A servo reads its output angle with a magnetic sensor well below the output shaft, and this piece carries the magnet down to it. The shaft's lower end has a 4.0 mm hole, 5.5 mm deep. The magnet, 5 mm across, 2.5 mm high and magnetised across its diameter, must turn with the shaft on its axis, with its lower face 30 mm below the shaft's end. Once fitted to the shaft, the piece has to pass through a bearing with a 7 mm bore, and it then turns inside a fixed tube of 7.4 mm bore. It carries no load beyond its own weight and the magnet's, inside a sealed case. Yearly quantity: 1,200.

Nothing here needs strength, but the stem must not disturb the magnet's field. Aluminium 6061-T6 is non-magnetic and light, and it turns easily from bar.

A 3.96 mm plug, 5 mm long, is bonded into the shaft, with 0.02 mm all round for adhesive. Its shoulder rests on the shaft's end and sets the height. Below it the stem is 5 mm thick and widens to a 6.6 mm head. The head passes the 7 mm bearing bore and runs 0.4 mm clear of the tube.

The magnet is bonded into a 5.04 mm pocket in the head, with 0.78 mm of wall round it. The pocket is 2 mm deep, so the magnet stands 0.5 mm proud and nothing but air lies between it and the sensor. A centre in the plug's end supports the slender bar during turning. In a plain 90° cone the usual 60° tailstock centre would bear only on its point, so this is a 60° centre hole, 2.1 mm across at the mouth, with a 1 mm pilot that ends 1.9 mm deep.

CAD program (FreeCAD, mm):

```python
"""Magnet stem."""

import math

import FreeCAD as App
import Part
from FreeCAD import Vector

BREAK, SEAM_BREAK = 0.3, 0.2  # lead-ins and broken edges
DECK = 44
LOWER_BEARING = (7, 22, 7)
SHAFT_BOTTOM = DECK - LOWER_BEARING[2]
MAGNET_D, MAGNET_H, MAGNET_Z = 5, 2.5, 7
STEM_D, STEM_HEAD_D, STEM_HEAD, STEM_PLUG_D, STEM_PLUG, STEM_POCKET, STEM_CENTRE, BOND = 5, 6.6, 4, 4, 5, 2, (1, 2.12, 1.9), 0.04  # the head passes through the lower bearing


def round_piece(points):
    """Round piece about the z axis from (radius, height) points."""
    corners = [Vector(r, 0, h) for r, h in points]
    half = Part.Face(Part.makePolygon(corners + corners[:1]))
    return half.revolve(Vector(0, 0, 0), Vector(0, 0, 1), 360)


def stem_profile():
    """Outside of the magnet stem, from the mouth of the magnet's pocket up."""
    head, plug = STEM_HEAD_D / 2, (STEM_PLUG_D - BOND) / 2
    shoulder = SHAFT_BOTTOM - (MAGNET_Z + MAGNET_H - STEM_POCKET)
    return [(head - SEAM_BREAK, 0), (head, SEAM_BREAK), (head, STEM_HEAD), (STEM_D / 2, STEM_HEAD + head - STEM_D / 2), (STEM_D / 2, shoulder),
            (plug, shoulder), (plug, shoulder + STEM_PLUG - BREAK), (plug - BREAK, shoulder + STEM_PLUG)]


outside = stem_profile()
top = outside[-1][1]
stem = round_piece(outside + [(0, top), (0, 0)])

pocket = (MAGNET_D + BOND) / 2
stem = stem.cut(round_piece([(0, 0), (pocket + SEAM_BREAK, 0), (pocket, SEAM_BREAK), (pocket, STEM_POCKET), (0, STEM_POCKET)]))

pilot, mouth, depth = STEM_CENTRE
sink = (mouth - pilot) / 2 / math.tan(math.radians(60 / 2))
stem = stem.cut(round_piece([(0, top - depth), (pilot / 2, top - depth), (pilot / 2, top - sink), (mouth / 2, top), (0, top)]))  # for the tailstock

result = stem
Part.show(result)
```
